At each end of a robot shoulder's travel, a lug on the arm meets a steel stop block. This piece softens the first touch.
- It sits in a notch in the end of the block. The notch is 24 mm wide, 14 mm deep and runs through the block's 20 mm thickness. One side of it is closed by the turret, the other is open, and the arm's face passes 4 mm from it.
- The steel horns beside the notch take the full force. The piece must touch first, and be squeezed by no more than a third when the lug lands on the horns.
- The lug is wider than the notch and arrives at up to 0.5 m/s, only in an overrun. It runs 4 mm clear of the turret, so it covers 16 of the notch's 20 mm from turret to open side.
- Oil and grease are about.
- Two per robot, 800 a year.

The squeeze sets the height. A pad 20 mm tall in a 14 mm notch stands 6 mm proud, and 6 / 20 is 30%.

Rubber keeps its volume, so it needs somewhere to go. The pad is 20 x 18 mm in a notch of 24 x 20, which leaves 2 mm at each side and 1 mm at each face. Squeezed to 14 mm all over, it would want about 510 mm² of the notch's 480. The other 30, over a width of 24 mm, would bulge out by some 1.3 mm at the open side, where the arm leaves 4. Some of it rises between lug and turret instead, where the lug does not press.

NBR stands the oil. The pad is cut from 20 mm sheet, so the sheet gives the working height and no mould is needed for 800 a year. Its corners are rounded to 2 mm. It is glued to the notch's floor, as a screw would leave a hard spot under the lug.

The part in build123d (millimetres):

```python
"""Stop pad."""

import math
from typing import NamedTuple
from build123d import *

SIDES = {"+X": (1, 0, 0), "-X": (-1, 0, 0), "+Y": (0, 1, 0), "-Y": (0, -1, 0), "+Z": (0, 0, 1), "-Z": (0, 0, -1)}
LEAD_IN = 0.6


def sign(side):
    return 1 if side[0] == "+" else -1


def point(side, at, spot=(0, 0)):
    """A spot is (y, z) on an X side, (x, z) on a Y side and (x, y) on a Z side."""
    u, v = spot
    return {"X": (at, u, v), "Y": (u, at, v), "Z": (u, v, at)}[side[1]]


def plane(side, at=0, spot=(0, 0)):
    return Plane(point(side, at, spot), x_dir=(0, 1, 0) if side[1] == "X" else (1, 0, 0), z_dir=SIDES[side])


def place(side, at=0, spot=(0, 0), spin=0):
    return plane(side, at, spot).location * Rot(0, 0, spin)


class Facing(NamedTuple):
    """A face milled flat between two corner spots."""
    side: str
    at: float
    low: tuple
    high: tuple
    stock: float = 10


STOP_PAD = (20, 18, 20)


def outline(corners, on=Plane.XY):
    """A closed sketch through corners (u, v), or (u, v, radius) where it is rounded."""
    with BuildSketch() as sketch:
        Polygon(*[c[:2] for c in corners], align=None)
        for u, v, radius in (c for c in corners if len(c) > 2):
            fillet(sketch.vertices().sort_by_distance((u, v, 0))[0], radius)
    return on * sketch.face()


def oblong(width, height, radius, centre=(0, 0)):
    return [(centre[0] + u * width / 2, centre[1] + v * height / 2, radius) for u, v in ((-1, -1), (1, -1), (1, 1), (-1, 1))]


def spin(profile, axis="Z", spot=(0, 0), mode=Mode.ADD):
    """Revolves a profile (r, position along the axis) about the axis through spot."""
    frame = plane("+" + axis, 0, spot)
    section = outline(profile, Plane(frame.origin, x_dir=frame.x_dir, z_dir=-frame.y_dir))
    return revolve(section, Axis(frame.origin, frame.z_dir), mode=mode)


def sketch_plane(axis, at):
    return {"X": Plane.YZ.offset(at), "Y": Plane.XZ.offset(-at), "Z": Plane.XY.offset(at)}[axis]


def prism(corners, start, end, axis="Z", mode=Mode.ADD):
    return extrude(outline(corners, sketch_plane(axis, start)), end - start, dir=SIDES["+" + axis], mode=mode)


def machine(*cuts):
    """Takes faces, seats and holes off the part being built."""
    cutters = []
    for cut in cuts:
        if isinstance(cut, Facing):
            (u0, v0), (u1, v1) = cut.low, cut.high
            cutters.append(prism([(u0, v0), (u1, v0), (u1, v1), (u0, v1)], cut.at, cut.at + sign(cut.side) * cut.stock, cut.side[1], Mode.PRIVATE))
            continue
        r, lead, (drill, deep) = cut.d / 2, LEAD_IN * (cut.kind == "seat"), cut.drilled
        profile = [(0, 0), *([(r + lead, 0)] if lead else []), (r, -lead), (r, -cut.depth)]
        if deep > cut.depth:
            profile += [(drill / 2, -cut.depth), (drill / 2, -deep), (0, -deep - drill / 2 * math.tan(math.radians(20)))]
        else:
            profile += [(0, -cut.depth)]
        cutter = spin(profile, mode=Mode.PRIVATE).solid()
        cutters += [place(cut.side, cut.at, spot) * cutter for spot in cut.spots]
    if cutters:
        add(cutters, mode=Mode.SUBTRACT)


def plate(corners, start, end, *cuts, axis="Z"):
    with BuildPart() as part:
        prism(corners, start, end, axis)
        machine(*cuts)
    return part.part


result = plate(oblong(*STOP_PAD[:2], 2), 0, STOP_PAD[2])
```
